- Feeds current to one face of three self-limiting ceramic heating plates and passes their heat outward. Each heater has two, one on each face.
- Plates: 24 × 15 × 2.1 mm, end to end in a row 72 mm long. Datum: the row's lower end, on its centre line.
- Lead: one to each electrode, with bare nickel-plated copper strands 0.9 mm across. The joint needs a 4 mm lap, at 20° to the centre line.
- Both leads run down into one sleeve, which starts 7.5 mm below the datum. They enter it 0.85 mm to either side of centre, midway between the electrodes.
- The two leads' bare strands stay at least 2 mm apart, in silicone.
- Insulating film is wound tightly round plates and electrodes, and must not be cut.
- Supply 110 to 240 V; 50 W running, about 2.5 A for seconds when cold.
- Ceramic at 180 °C, pressed with about 230 N.
- 80,000 a year.

A flat contact that also takes a lead can be one blank, so I stamp it from 0.3 mm brass C260. Brass resistance-welds more easily than copper, and nickel plating keeps the contact face from oxidising at 180 °C.

The blade is 72 mm long, to reach all three plates, and 14 mm wide. That leaves 0.5 mm of ceramic bare along each edge, so the path between the poles round the plate's long edges is 0.5 + 2.1 + 0.5 = 3.1 mm. Heat hardly notices the brass: even all 50 W through one blade would cost 50 × 0.0003/(120 × 0.00101) = 0.12 K.

The tab is 2.4 × 4.5 mm, as the slanted strands cover 4 sin 20° + 0.9 cos 20° = 2.2 mm of its width. It sits 2.5 mm off centre. Turning the second electrode round then puts the tabs 2.6 mm apart sideways. On the centre line, two 0.9 mm strands in the 2.1 mm gap would leave only 0.3 mm.

Corners are rounded to 0.3 mm and the burr faces the ceramic, to spare the film.

CAD program (OpenSCAD, mm):

```openscad
// Electrode.

$fn = 96;

PTC_L = 24;
PTC_T = 2.1;
PTC_COUNT = 3;
ELECTRODE_W = 14;
ELECTRODE_T = 0.3;
TAB_X = 2.5;
TAB_W = 2.4;
TAB_L = 4.5;
STACK_L = PTC_COUNT * PTC_L;

function about(size, middle = 0) = [middle - size / 2, middle + size / 2];

module electrode_outline() {
    side = about(ELECTRODE_W);
    tab = about(TAB_W, TAB_X);
    polygon([
        [side[0], 0],
        [tab[0], 0],
        [tab[0], -TAB_L],
        [tab[1], -TAB_L],
        [tab[1], 0],
        [side[1], 0],
        [side[1], STACK_L],
        [side[0], STACK_L]
    ]);
}

// Rounds the outer and the inner corners
module blank() {
    offset(r = ELECTRODE_T)
        offset(r = -2 * ELECTRODE_T)
            offset(delta = ELECTRODE_T)
                electrode_outline();
}

module electrode() {
    translate([0, -PTC_T / 2, 0])
        rotate([90, 0, 0])
            linear_extrude(height = ELECTRODE_T)
                blank();
}

electrode();
```
